Please design the piece that joins a welding table's leg to the table top.

The leg is a square steel tube, 60 mm outside with a 4 mm wall, ending square under your part. Above is a flat steel plate with four M10 threads on a 96 mm square, centred on the leg. The screws go in from below, so their 16 mm heads need to stay clear of the tube and its joint. The leg frame is built complete before it meets the top, so expect the holes to be a millimetre or so out.

Worst case: 11 kN straight down when the table rocks onto two legs, and separately a 500 N sideways push at the floor, 690 mm below. Indoors, with dust and spatter. We need 480 a year.

A flat plate does this job: 130 mm square, 10 mm thick, laser-cut from S235, which welds readily to the tube.

The downward load passes straight from tube to table, so it is the sideways push that bends the plate. It gives 500 x 0.69 = 345 N m. Two screws resist it, 113 mm from the plate's far edge, with 3.1 kN together. They pull 18 mm outside the tube's face, which bends the plate with 55 N m. The far edge presses on the table with the same 3.1 kN, but 35 mm outside the tube's opposite face, and bends the plate there with 107 N m. Over a section of 130 x 10² / 6 = 2,167 mm³ that is 49 MPa, about a fifth of the 235 MPa at which S235 yields.

The holes are 12 mm for M10, so each screw can shift 1 mm any way to take up weld distortion. On the 96 mm square the heads sit diagonally off the tube's corners, about 19.5 mm clear, which leaves room for the weld and a key. The corners are rounded to 8 mm.

The model, in OpenSCAD:

```openscad
// Leg plate.

$fn = 96;

LEG_PLATE_T = 10;
LEG_SCREWS = 96;

length = LEG_SCREWS + 34;
width = LEG_SCREWS + 34;
t = LEG_PLATE_T;
r = 8;
d = 12;
eps = 0.1;

module corners_of(length, width) {
    for (u = [-1, 1], v = [-1, 1])
        translate([u * length / 2, v * width / 2, 0])
            children();
}

// A box centred on z, with its upright edges rounded.
module block(x, y, z, r) {
    linear_extrude(z)
        offset(r)
            square([x - 2 * r, y - 2 * r], center = true);
}

difference() {
    block(length, width, t, r);
    corners_of(LEG_SCREWS, LEG_SCREWS)
        translate([0, 0, -eps])
            cylinder(d = d, h = t + 2 * eps);
}
```
